A camera turret stands on a robot's deck. At its front and rear, a sill closes the foot of the wall between two corner posts and carries the lower edge of a window pane.

- The posts' facing sides are 120 mm apart.
- The deck is 4 mm thick, with two 5.5 mm holes 35 mm to either side of the middle and 15 mm in from the turret's outer face. Screws come from below.
- The pane is 4 mm thick and wears a foam channel with 1.5 mm walls. Its middle plane is 15 mm in from the outer face, and its lower edge is 22.5 mm above the deck.
- A filter frame behind the pane begins 34 mm above the deck.
- The posts bear the turret's loads; the sill bears only the pane.
- The outer face is in view and should not collect dust.
- 10 a year.

The sill needs a groove on top for the pane and a way to hold screws below. A 30 mm square T-slot profile in 6063 has both, so the piece is only sawn to 120 mm and anodised, with nothing to drill.

The slot in the middle of each face lies 15 mm in, on the line of pane and deck holes. Its 6.2 mm mouth squeezes each foam wall from 1.5 to (6.2 − 4) / 2 = 1.1 mm, which holds the pane without rattle. The slot is 9 mm deep: 1.5 mm of foam under the pane puts its edge 30 − 9 + 1.5 = 22.5 mm above the deck.

In the lower slot, M5 nuts bear behind 2.2 mm lips and can slide to meet the deck's holes. The profile has three open slots; the fourth face is shut and looks outward. At 30 mm it stays 4 mm under the filter frame.

CAD program (CadQuery, mm):

```python
"""End sill, drawn about its middle: z runs along it, -y points out of the turret, and -x points up from the deck."""

import math
import cadquery as cq

SLOT, WEB = 6.2, 1.6  # 20-series T-slot
TURRET_W, TURRET_POST, SILL = 280, 80, 30
SILL_LIP, SILL_WIDE, SILL_DEEP, SILL_CORE = 2.2, 15, 9, 6.8
SIDES = (-1, 1)


def slot_points(deep=SILL_DEEP, wide=SILL_WIDE, lip=SILL_LIP, half=SILL / 2, shut=False):
    """A T-slot in the face y = 0, reaching toward -y. A shut one is a chamber behind the face."""
    flank = half - WEB / math.sqrt(2)
    side = [(wide / 2, -lip), (wide / 2, wide / 2 - flank), (flank - deep, -deep)]
    side = side if shut else [(SLOT / 2, 1), (SLOT / 2, -lip), *side]
    return [(-x, y) for x, y in side] + side[::-1]


END_SILL_L = TURRET_W - 2 * TURRET_POST


def make_sill(size, length):
    """A square profile with three open slots; the face toward -y is shut, and has two fine lines."""
    sill = (
        cq.Workplane("XY")
        .box(size, size, length)
        .edges("|Z")
        .fillet(1)
        .faces(">Z")
        .workplane(origin=(0, 0, 0))
        .hole(SILL_CORE)
    )
    for angle in (0, 90, 180, 270):
        slot = (
            cq.Workplane("XY")
            .polyline(slot_points(half=size / 2, shut=angle == 180))
            .close()
            .extrude(length / 2, both=True)
            .translate((0, size / 2, 0))
            .rotate((0, 0, 0), (0, 0, 1), angle)
        )
        sill = sill.cut(slot)
    lines = (
        cq.Workplane("XY")
        .pushPoints([(side * SLOT / 2, -size / 2) for side in SIDES])
        .polygon(4, 0.6 * math.sqrt(2))
        .extrude(length / 2, both=True)
    )
    return sill.cut(lines)


result = make_sill(SILL, END_SILL_L)
```
